This is the removable back of a toy butterfly's body. It hides the wing hinges, and the wings' holders stand out through it.

Measured from the middle of the leg shaft, y to the tail, z up:

- It sits on a sloping deck from y = −1 (z = 9.7) to y = 46 (z = 2.2). The body there is about 23 mm wide in front, 27.5 in the middle and 20 at the rear, to be met flush.
- Two hinge lines at x = ±5 rise from y = 39.2, z = 4.6 and lean 25° forward. Each carries a holder of 6.4 × 3.2 mm section, which swings from 6° forward to 19° back.
- The holders are already in place when the cover goes on. The wings and the head go on after it and come off before it: the head overhangs the cover's front, from z = 17.8 at y = −0.6 back to y = 11.3.
- A screw head, 3.8 mm across, reaches z = 14.3 at x = 0, y = 22.
- Catch ledges face down at z = 2.7, outside x = ±10.05, at y = 28.5. The windows to them are 3.3 mm long and 1.65 mm wide.
- A child fits it without tools and pulls it off with 10 to 25 N. We need 100,000 yearly.

Because the holders stand in the way, the cover has to slip down over them along their lean. The last 4 mm go straight down, because the hooks reach 3.9 mm below the deck, through windows only 0.3 mm longer than a hook is wide. Each holder gets an opening of 7.2 × 10 mm, long enough for the lean and the swing, and for this last drop while the holders stand forward. With the holders fully back it is 0.5 mm short: 4 mm up, the opening's front edge is at y = 30.3, z = 18.8, where the holder reaches y = 29.8. Each opening must therefore start 0.8 mm further forward, and be 10.8 mm long. A bridge of 2.8 mm is left between the two.

The shell is ABS, injection moulded with a 1.5 mm wall, and arches over the screw head. Its ends stand 0.1 mm off the body, so it drops in without binding.

Two hooks hang from the roof, 3 mm wide, with barbs facing outward. Below the deck they are 1 mm thick; above it they keep their full thickness. The barbs have a 55° back, so they let go under a pull. The mould's parting follows the sloping rim, its halves shut off in the wall at both openings, and a slide forms each hook's notch.

The model, in FreeCAD:

```python
"""Back cover."""

import math

import FreeCAD as App
import Part
from FreeCAD import Vector

DRAFT = 0.8  # on ribs and posts
SEAM = 0.1  # round covers
HOOK_T = 1
HOOK_W = 3
HOOK_BARB = 0.4
HOOK_TIP = 1.6
HOOK_RAMP = 55
WALL = 1.5
SKIN = [
    (-14.5, 16.5, -14.3, 14.2, 2.8, 2.8),
    (-10, 15.8, -14.1, 14.2, 2.8, 2.9),
    (-5.5, 13.9, -13.7, 13.7, 2.9, 3.1),
    (-1, 13.6, -13.6, 13.2, 3, 3.1),
    (4.5, 13.7, -14, 14.6, 3, 2.9),
    (11, 14.3, -14.8, 16.3, 3, 2.6),
    (18, 14.6, -15, 17, 3, 2.4),
    (27, 14.4, -15, 15.8, 3, 2.3),
    (35, 13.4, -14.3, 13.3, 2.9, 2.3),
    (42, 11.8, -13.2, 11, 2.7, 2.3),
    (48, 9.2, -11.2, 7.8, 2.5, 2.2),
]
CHEST_DOME, TAIL_DOME = (12, 3.2), (7.5, 1.8)  # depth and fullness of the two ends
DECK_Y, DECK_Z, DECK_SLOPE = (-1, 46), 9.5, 9  # the housing's top under the back cover
BACK_HOOK = (10, 28.5, 2.7)  # where it catches
HINGE_LEAN, HINGE_FROM_SHAFT, HINGE_X = 25, 37.5, 5
HINGE_BOSS_T = -12.4
SEAT_W = 6.4
HINGES = App.Placement(Vector(), App.Rotation(Vector(1, 0, 0), HINGE_LEAN)) * App.Placement(Vector(0, HINGE_FROM_SHAFT, 0), App.Rotation())  # z runs along the wing hinges, midway between them


def spline(points, first, last):
    """A smooth cubic through the points, one unit of parameter apart, with the given derivatives at its ends."""
    n = len(points) - 1
    weights, slopes = [0.0], [first]
    for k in range(1, n):
        weights.append(1 / (4 - weights[-1]))
        slopes.append(((points[k + 1] - points[k - 1]) * 3 - slopes[-1]) * weights[-1])
    slopes.append(last)
    for k in range(n - 1, 0, -1):
        slopes[k] = slopes[k] - slopes[k + 1] * weights[k]
    poles = [points[0], points[0] + first * (1 / 3)]
    poles += [points[k] * 2 - points[k + 1] + (slopes[k] * 2 + slopes[k + 1]) * (1 / 3) for k in range(1, n)]
    poles += [points[n] - last * (1 / 3), points[n]]
    curve = Part.BSplineCurve()
    curve.buildFromPolesMultsKnots(poles, [4] + [1] * (n - 1) + [4], [float(k) for k in range(n + 1)], False, 3)
    return curve.toShape()


def section(y, half, back, full_back):
    """The upper half of the skin's outline at y. It leans in from the seam, for draft."""
    lean = 0.025 * back
    turns = [k * math.pi / 200 for k in range(201)]
    rise = [abs(math.sin(t)) ** (2 / full_back) if 0 < k < 200 else 0 for k, t in enumerate(turns)]
    fine = [Vector((half - lean * r) * math.copysign(abs(math.cos(t)) ** (2 / full_back), math.cos(t)), y, back * r) for t, r in zip(turns, rise)]
    run = [0]
    for a, b in zip(fine, fine[1:]):
        run.append(run[-1] + (b - a).Length)
    points, i = [fine[0]], 0
    for k in range(1, 12):
        s = run[-1] * k / 12
        while run[i + 1] <= s:
            i += 1
        points.append(fine[i] + (fine[i + 1] - fine[i]) * ((s - run[i]) / (run[i + 1] - run[i])))
    points.append(fine[-1])
    ways = [Vector(-lean, 0, way * back).normalize() * (run[-1] / 12) for way in (1, -1)]
    seam = Part.LineSegment(Vector(-half, y, 0), Vector(half, y, 0)).toShape()
    return Part.Wire([spline(points, *ways), seam])


def domed(row, depth, full):
    """Rows that close an end of the skin."""
    return [(row[0] + depth * (1 - f**full) ** (1 / full), *(size * f for size in row[1:4]), *row[4:]) for f in (0.94, 0.86, 0.75, 0.6, 0.45, 0.3, 0.12)]


def even(rows, count=34):
    """Rows at even steps, on curves that pass through the given ones and never overshoot them."""
    steps = [math.hypot(b[0] - a[0], max(abs(v - u) for u, v in zip(a[1:4], b[1:4]))) for a, b in zip(rows, rows[1:])]
    rates = [[(v - u) / h for u, v in zip(a, b)] for a, b, h in zip(rows, rows[1:], steps)]
    slopes = [rates[0], *([2 * p * q / (p + q) if p * q > 0 else 0 for p, q in zip(a, b)] for a, b in zip(rates, rates[1:])), rates[-1]]
    out = []
    for i in range(count):
        s, k = i * sum(steps) / (count - 1), 0
        while k < len(steps) - 1 and s > steps[k]:
            s, k = s - steps[k], k + 1
        t, h = s / steps[k], steps[k]
        out.append([(1 + 2 * t) * (1 - t) ** 2 * a + t * (1 - t) ** 2 * h * p + t * t * (3 - 2 * t) * b + t * t * (t - 1) * h * q for a, b, p, q in zip(rows[k], rows[k + 1], slopes[k], slopes[k + 1])])
    return out


def skin(inset=0.0):
    """The upper half of the body as one solid, inset by so much."""
    rows = []
    for before, row, after in zip(SKIN[:1] + SKIN, SKIN, SKIN[1:] + SKIN[-1:]):
        sizes = [row[i] - math.copysign(1, row[i]) * inset * math.hypot(1, (after[i] - before[i]) / (after[0] - before[0])) for i in (1, 2, 3)]
        rows.append((row[0], *sizes, *row[4:]))
    rows = domed(rows[0], inset - CHEST_DOME[0], CHEST_DOME[1])[::-1] + rows + domed(rows[-1], TAIL_DOME[0] - inset, TAIL_DOME[1])
    sections = [section(y, half, back, full_back) for y, half, _, back, _, full_back in even(rows)]
    return Part.makeLoft(sections, True, False, False, 8)


def polygon(points):
    """A closed wire through the points."""
    return Part.makePolygon([Vector(*p) for p in points + points[:1]])


def frustum(x, y, levels):
    """Between the pairs x and y, grown by so much at each level."""
    ends = []
    for z, grown in levels:
        x0, x1, y0, y1 = min(x) - grown, max(x) + grown, min(y) - grown, max(y) + grown
        ends.append(polygon([(x0, y0, z), (x1, y0, z), (x1, y1, z), (x0, y1, z)]))
    return Part.makeLoft(ends, True, True)


def rib(x, y, tip, root):
    """A rib between the pairs x and y at the level of its tip; it thickens toward its root."""
    return frustum(x, y, ((tip, 0), (root, abs(root - tip) * math.tan(math.radians(DRAFT)))))


def hook_places(catch):
    """A left and a right hook: z is the way in, upside down, and x points to the barb, which faces out."""
    return [App.Placement(Vector(hand * catch[0], *catch[1:]), App.Rotation(Vector(hand, 0, 0), Vector(0, -hand, 0), Vector(0, 0, -1))) for hand in (1, -1)]


def hook_notch(grip, reach=1.5, across=(-HOOK_W / 2 - 0.3, HOOK_W / 2 + 0.3)):
    """The notch behind a hook's barb. Its ramp lets a pair of hooks go at 10 to 25 N, for rebuilding."""
    run = 1 / math.tan(math.radians(HOOK_RAMP))
    outline = Part.Face(polygon([(x, across[0], z) for x, z in ((0, -grip), (reach, -grip), (reach, run), (1, run), (0, 0))]))
    return outline.extrude(Vector(0, across[1] - across[0], 0))


def hook_blade(length):
    """A hook before its notch is cut."""
    lead_in = polygon([(x, -HOOK_W, z) for x, z in ((-0.1, HOOK_TIP), (2 * HOOK_BARB + 0.1, 2 * HOOK_BARB + 0.4 - HOOK_TIP), (2, HOOK_TIP + 1), (-0.1, HOOK_TIP + 1))])
    return rib((-HOOK_T, HOOK_BARB), (-HOOK_W / 2, HOOK_W / 2), HOOK_TIP, -length).cut(Part.Face(lead_in).extrude(Vector(0, 2 * HOOK_W, 0)))


BACK_HOOKS = hook_places(BACK_HOOK)


def deck_z(y):
    return DECK_Z - y * math.tan(math.radians(DECK_SLOPE))


def well(grown=0.0):
    """What the back cover takes of the skin."""
    front, rear, lean = DECK_Y[0] - grown, DECK_Y[1] + grown, 0.5
    side = polygon([(-30, front, deck_z(front) - grown), (-30, rear, deck_z(rear) - grown), (-30, rear + lean, 25), (-30, front - lean, 25)])
    return Part.Face(side).extrude(Vector(60, 0, 0))


def back_room():
    """The well, less the seam at the cover's two ends."""
    return well(-SEAM).translated(Vector(0, 0, 0.02 - SEAM))


def hinge_mouth(hand):
    """Where a hinge pin's bore begins."""
    return HINGES.multVec(Vector(hand * HINGE_X, 0, HINGE_BOSS_T))


def back_notches(reach=1.5):
    return [hook_notch(4, reach).transformed(place.toMatrix()).cut(back_room()) for place in BACK_HOOKS]


def seat_opening(hand):
    """An opening for a wing seat."""
    width, length = SEAT_W + 0.8, 10
    corner = Vector(hand * HINGE_X - width / 2, hinge_mouth(hand).y - 3.9 - length / 2, 6)
    box = Part.makeBox(width, length, 12, corner)
    return box.makeFillet(1.2, [e for e in box.Edges if e.BoundBox.ZLength > 1])


cover = skin().common(back_room()).cut(skin(WALL))
mid_wall = skin(WALL / 2)
for place in BACK_HOOKS:
    cover = cover.fuse(hook_blade(12).transformed(place.toMatrix()).common(mid_wall))
cover = cover.removeSplitter()
for notch in back_notches():
    cover = cover.cut(notch)
for hand in (1, -1):  # openings for the wing seats
    cover = cover.cut(seat_opening(hand))

result = cover.removeSplitter()
Part.show(result)
```
